- Holds the outer rings of two wheel bearings apart.
- It lies in a hub bore of 139.98 mm and turns with the hub.
- Bearings: 140 mm outside; their outer rings are 128 mm inside, with shields set back from the faces. The gap between the bearings is 24 mm, and a separate inner spacer of exactly that length sits between the inner rings.
- The inner spacer stands still and has a central rib, 129 mm across and 6 mm wide. While the hub is off its axle, only this part can keep the inner spacer centred.
- Axial load up to 2 kN from the wheel being pushed sideways.
- It must drop into the bore by hand.
- Needed: 80 a year.

Length is the one size that matters. It must equal the inner spacer's 24 mm, or the bearings are loaded against each other. So the ends are turned square and the two spacers are measured as a pair.

The outside is 139.8 mm, 0.18 mm loose in the hub, so it slides in by hand. The bore is 130 mm. That keeps the ring on the bearings' outer rings and leaves 0.5 mm round the inner spacer's rib: close enough to hold it centred for assembly, clear once the wheel turns.

The wall comes to 4.9 mm. With 0.5 mm chamfers the end faces still measure about 1,650 mm², so 2 kN is just over 1 MPa. Plain C45 tube is ample.

CAD program (FreeCAD, mm):

```python
"""Outer spacer."""

import FreeCAD as App
import Part
from FreeCAD import Vector

BEARING, BEARING_GAP, SEAL = (100, 140, 20), 24, (110, 130, 12)


def span(size, middle=0):
    return middle - size / 2, middle + size / 2


OUTER_SPACER = (SEAL[1], BEARING[1] - 0.2)


def plain_ring(bore, outside, z0, z1, edge=0.5):
    base = Vector(0, 0, z0)
    ring = Part.makeCylinder(outside / 2, z1 - z0, base).cut(Part.makeCylinder(bore / 2, z1 - z0, base))
    rims = [e for e in ring.Edges if isinstance(e.Curve, Part.Circle)]
    return ring.makeChamfer(edge, rims)


result = plain_ring(*OUTER_SPACER, *span(BEARING_GAP))
Part.show(result)
```
